- Job: support one fixing point of a robot's front plastic cover above the welded steel chassis.
- Datum is the top of the chassis floor plate, which is 10 mm thick and may be drilled here. Nothing may stand out below it.
- The cover's underside lies 115 mm above the datum. It is held from above by an M5 screw that reaches 9 mm below that face.
- The cover is taken off for repairs, so the thread is used again and again.
- Someone may lean on the cover: 300 N sideways at the top of a single post.
- The chassis is coated after welding.
- Needed: 1,200 a year.

A round bar is enough: sawn to length, tapped in one end and welded into the chassis. S235 welds to the floor plate without special care and is coated along with it.

I let the post through the floor plate and end it flush with the underside. The hole then places its foot. That makes it 115 + 10 = 125 mm long. A hole 0.2 mm wider than the bar would still let the top lean 0.2 / 10 × 115 = 2.3 mm, too much for the cover's screw, so a jig holds the post upright for welding.

The diameter comes from the sideways push. At the plate the moment is 300 × 115 = 34.5 N m. A 16 mm bar has a section modulus of 402 mm³, so it sees 86 MPa. A 10 mm bar would see 350 MPa and stay bent.

The M5 thread is 12 mm deep, with the drill going a little deeper, so the 9 mm of screw never bottoms. Cut straight into steel, it stands up to repeated removal of the cover.

The part in build123d (millimetres):

```python
"""Front post. Its foot lies at z = 0, the floor plate's underside, 10 below the brief's datum; FLOOR_Z and WELL_Z are heights above the ground."""

from build123d import *

PITCH = {3: 0.5, 4: 0.7, 5: 0.8, 6: 1, 8: 1.25, 10: 1.5, 12: 1.75}
UP = (0, 0, 1)
DOWN = (0, 0, -1)
CUT = Mode.SUBTRACT
WALL = 3
WELL_Z = 148
POST_D = 16
FLOOR_Z = 20


def aim(at, way, x=None):
    """The place at a point whose z points that way."""
    return Plane(origin=at, z_dir=way, x_dir=x).location


def rods(d, spots, way, length, mode=Mode.ADD):
    with Locations(*[aim(p, way) for p in spots]):
        Cylinder(d / 2, length, align=(Align.CENTER, Align.CENTER, Align.MIN), mode=mode)


def rod(d, z, mode=Mode.ADD):
    rods(d, [(0, 0, z[0])], UP, z[1] - z[0], mode)


def drill(d, spots, way, depth):
    rods(d, spots, way, depth, CUT)


def tap(m, spots, way, depth, blind=False):
    """Tapped holes; a blind one is drilled three pitches deeper than its thread."""
    drill(m, spots, way, depth)
    if blind:
        drill(round(m - PITCH[m] + 0.01, 1), spots, way, depth + 3 * PITCH[m])


top = WELL_Z

with BuildPart() as part:
    rod(POST_D, (0, top - WALL - FLOOR_Z))
    tap(5, [(0, 0, top - WALL - FLOOR_Z)], DOWN, 12, blind=True)

result = part.part
```
